Under the nose of a robot arm a spinning nut hangs down round the tool shaft, and hands and sleeves must be kept off it. Measured down from the arm's flat underside, a fixed boss 66 mm across reaches 6 mm, a fixed ring 48 mm across reaches 12 mm, and the turning nut, 38 mm across, ends at 37 mm; there a collar on the shaft comes up to meet it, so the guard may not reach lower. The arm has three M3 threads on an 80 mm circle and flat metal out to 48 mm from the axis. The guard carries no load beyond a knock in handling. Some 1,500 a year are wanted, for dry halls, in a material that doesn't feed a flame.

A light round guard with no load, 1,500 times a year, is a moulding: flame-retardant ABS with a 2 mm wall throughout.

Its shape follows what it hides. A 72 mm neck clears the boss, then the wall steps in below 9 mm and tapers to 56 mm at the bottom. All the walls lean, so it leaves the mould without slides. Each bend is rounded 1 mm inside and 3 mm outside, which keeps the wall even through the corner and avoids sink marks.

The guard ends at 35 mm, so the nut stands 2 mm proud and the collar meets the nut first. The 42 mm opening leaves 2 mm round the nut, too little for a finger. A flange 89 mm across carries the three 3.4 mm screw holes and stays on the arm's flat.

CAD program (CadQuery, mm):

```python
"""Nose cap."""

import math
import cadquery as cq

NOSE_CAP = ((44.5, 0), (44.5, -2), (36, -2), (35.6, -9), (31.5, -11), (28, -35), (21, -35))  # radius and height
NOSE_WALL, NOSE_CIRCLE = 2, 80
NOSE_CORNER, NOSE_EDGE = NOSE_WALL / 2, 1.5 * NOSE_WALL  # radii inside and outside each bend of its wall
CLEAR = {2: 2.2, 3: 3.4, 4: 4.5, 5: 5.5, 8: 9}


def nose_cap_inside():
    (r0, _), (r1, z1), (r2, z2), (r3, z3), (r4, _) = NOSE_CAP[2:]
    w = NOSE_WALL
    return [(r4 + 0.2, z3 + w), (r3 - w + 0.2, z3 + w), (r2 - w + 0.2, z2 + 1.4), (r1 - w, z1 + 1.3), (r0 - w + 0.2, 0)]


def nose_cap_section():
    """Half a section, with radius along X and height along Z. The wall bends three times, and once more into the flange."""
    inside = nose_cap_inside()
    bends = [*NOSE_CAP[2:6], *inside[1:]]
    section = cq.Wire.makePolygon([cq.Vector(r, 0, z) for r, z in [*NOSE_CAP, *inside]], close=True)
    for radius, corners in ((NOSE_CORNER, bends[::2]), (NOSE_EDGE, bends[1::2])):
        vertices = [v for v in section.Vertices() if any(math.dist((v.X, v.Z), c) < 1e-4 for c in corners)]
        section = section.fillet2D(radius, vertices)
    return section


result = (
    cq.Workplane("XZ")
    .newObject([nose_cap_section()])
    .toPending()
    .revolve(360, (0, 0, 0), (0, 1, 0))
    # screws
    .copyWorkplane(cq.Workplane("XY"))
    .polarArray(NOSE_CIRCLE / 2, 60, 360, 3)
    .hole(CLEAR[3], NOSE_WALL)
)
```
